In a potato cutter's removable blade cartridge, fourteen loose blades cross in a grid. One part must space them and keep them from falling out backwards.

Datum: a seat in the cartridge's back, 95 mm square with 11 mm corner radii, 4 mm below the back face.
- Below the seat, a bay on each side of the 81 mm window: 67.2 mm long, 9 mm deep, reaching 44.8 mm from the centre.
- Blades: 0.5 mm thick, seven each way at 9.5 mm pitch. Their ends, 88.6 mm overall, come up to the seat; their edges, 83 mm long, stand 3 mm above it.
- Window corners have a 15 mm radius.
- Four M4 screws at ±40 mm each way, with heads 7.6 mm wide and 2.2 mm high, tighten on steel sleeves 6 mm across and 1.5 mm long that stand on the seat. Nothing may rise above the back face.
- A potato dragged back pushes the blades rearward with up to 100 N.
- Food contact, washing. 30,000 a year.

Fourteen blades need 28 narrow, deep slots. Moulding makes them all at once, so this is an injection-moulded part in acetal, which takes little water and suits food use.

It is a ring 93.6 mm square and 3.1 mm thick, with four bars that reach 8.7 mm down into the bays and line the window. The slots are 0.8 mm wide at their narrowest, so a 0.5 mm blade drops in freely. In the ring they are 84 mm long: the cutting edges pass, but the blades' longer ends stay trapped underneath. The bars stop 0.3 mm above the bays' floors, so the ring seats first.

At each corner a 6.2 mm hole takes the steel sleeve and an 8 mm counterbore takes the screw's head. The counterbore's floor is 1.5 mm thick, as long as the sleeve. The head's rim overlaps the floor and traps the ring, while the steel carries the tightening force. The heads end 0.3 mm below the back face.

The model, in CadQuery:

```python
"""Retainer. It seats on z = 0; its four slotted bars fill the cartridge's bays and line the window."""

import math

import cadquery as cq

DRAFT = 1.5
CORE_DRAFT = 3
CART = 103
CART_T = 15
WINDOW = 81
WINDOW_R = 15
CORNER_SCREW = 40
RETAINER, RETAINER_R, RETAINER_T, BAR_L, BAR_W, BAR_H, BAR_SLOT = 93.6, 10.3, 3.1, 65.4, 4, 8.7, 0.8
LIMITER_L = 1.5
LIMITER_HOLE = 6.2
HEAD_WELL = 8
PITCH = 9.5
BLADES = 7
EDGE_L = 83
CORNERS = [(x, y) for x in (-CORNER_SCREW, CORNER_SCREW) for y in (-CORNER_SCREW, CORNER_SCREW)]


def rounded(size, radius):
    return cq.Sketch().rect(size, size).vertices().fillet(radius)


def cut_window(body, z, angle, length):
    """Cut the window and a slot for each blade across it, widening by the draft from z = 0 to z."""
    growth = abs(z) * math.tan(math.radians(angle))
    far = cq.Workplane("XY", origin=(0, 0, z))
    window = far.placeSketch(rounded(WINDOW + 2 * growth, WINDOW_R + growth)).extrude(-z, taper=angle)
    slots = (
        far.rarray(PITCH, 1, BLADES, 1)
        .rect(BAR_SLOT + 2 * growth, length + 2 * growth)
        .extrude(-z, taper=angle)
    )
    return body.cut(window).cut(slots).cut(slots.rotate((0, 0, 0), (0, 0, 1), 90))


ring = cq.Workplane("XY").placeSketch(rounded(RETAINER, RETAINER_R)).extrude(RETAINER_T, taper=CORE_DRAFT)
ring = cut_window(ring, RETAINER_T, CORE_DRAFT, EDGE_L + 1)

bar = cq.Workplane("XY").rect(WINDOW + 2 * BAR_W, BAR_L).extrude(-BAR_H, taper=DRAFT)
bars = bar.union(bar.rotate((0, 0, 0), (0, 0, 1), 90))
bars = cut_window(bars, -BAR_H, DRAFT, CART)

result = (
    ring.union(bars)
    .faces(">Z")
    .workplane(origin=(0, 0, RETAINER_T))
    .pushPoints(CORNERS)
    .cboreHole(LIMITER_HOLE, HEAD_WELL, RETAINER_T - LIMITER_L, CART_T)
)
```
